A technician pushes and steers a server lifter with two hands, and this is the bar for the left one. Short and tall people use it, so it should offer a level grip at about 1,000 to 1,050 mm above the floor, and a rising one up to about 1,300 mm.

Measure rearward from the mast's rear face, and sideways from its middle line. The bar is welded to the left face of an upright steel plate, which is 8 mm thick and stands on the middle line. At a height of 1,144 mm, where the bar must leave a plastic housing through a notch, the plate runs back to about 100 mm.

Each hand pushes forward with up to 250 N. Keep within 300 mm sideways and 280 mm rearward, with a foam grip on. It's used indoors, with bare hands; 400 a year.

One bent tube gives both grips without a joint under the hand. It is S235, 22 mm across with a 2 mm wall, powder coated.

The first length runs straight back along the plate, so that there is a long line to weld. The bar then drops and swings outward to a level stretch at 1,034 mm, 235 mm behind the mast. From its outer end, 245 mm from the middle, it turns forward and climbs to 1,288 mm. With a 32 mm grip it stays within 251 mm rearward and 261 mm sideways.

All three bends have a radius of 55 mm, 2.5 times the diameter, so one bending tool makes them without flattening the tube. At least 70 mm stays straight between bends for the clamp.

A push of 250 N at the level stretch's outer corner acts about 255 mm off the welded length. That gives 64 N m over 577 mm³, or 110 MPa, under half of yield.

CAD program (FreeCAD, mm):

```python
"""Left handlebar."""

import math

import FreeCAD as App
import Part
from FreeCAD import Vector

BAR_D = 22
BAR_T = 2
BAR_R = 55
FIN_T = 8
BAR = [(32, (FIN_T + BAR_D) / 2, 1144), (148, (FIN_T + BAR_D) / 2, 1144), (235, 46, 1034), (235, 245, 1034), (23, 186, 1288)]


def bar_path(side):
    """Centre line of a handlebar."""
    p = [Vector(x, side * y, z) for x, y, z in BAR]
    edges = []
    start = p[0]
    for before, corner, after in zip(p, p[1:], p[2:]):
        u = (before - corner).normalize()
        v = (after - corner).normalize()
        half = u.getAngle(v) / 2
        setback = BAR_R / math.tan(half)
        a = corner + u * setback
        b = corner + v * setback
        mid = corner + (u + v).normalize() * (BAR_R / math.sin(half) - BAR_R)
        edges.append(Part.makeLine(start, a))
        edges.append(Part.Arc(a, mid, b).toShape())
        start = b
    edges.append(Part.makeLine(start, p[-1]))
    return Part.Wire(edges)


def sweep_circle(path, radius, centre):
    """Solid round bar along a path that starts in +X."""
    profile = Part.Wire([Part.makeCircle(radius, centre, Vector(1, 0, 0))])
    return path.makePipeShell([profile], True, False)


side = -1

x, y, z = BAR[0]
start = Vector(x, side * y, z)
path = bar_path(side)
bar = sweep_circle(path, BAR_D / 2, start).cut(sweep_circle(path, BAR_D / 2 - BAR_T, start))

result = bar
Part.show(result)
```
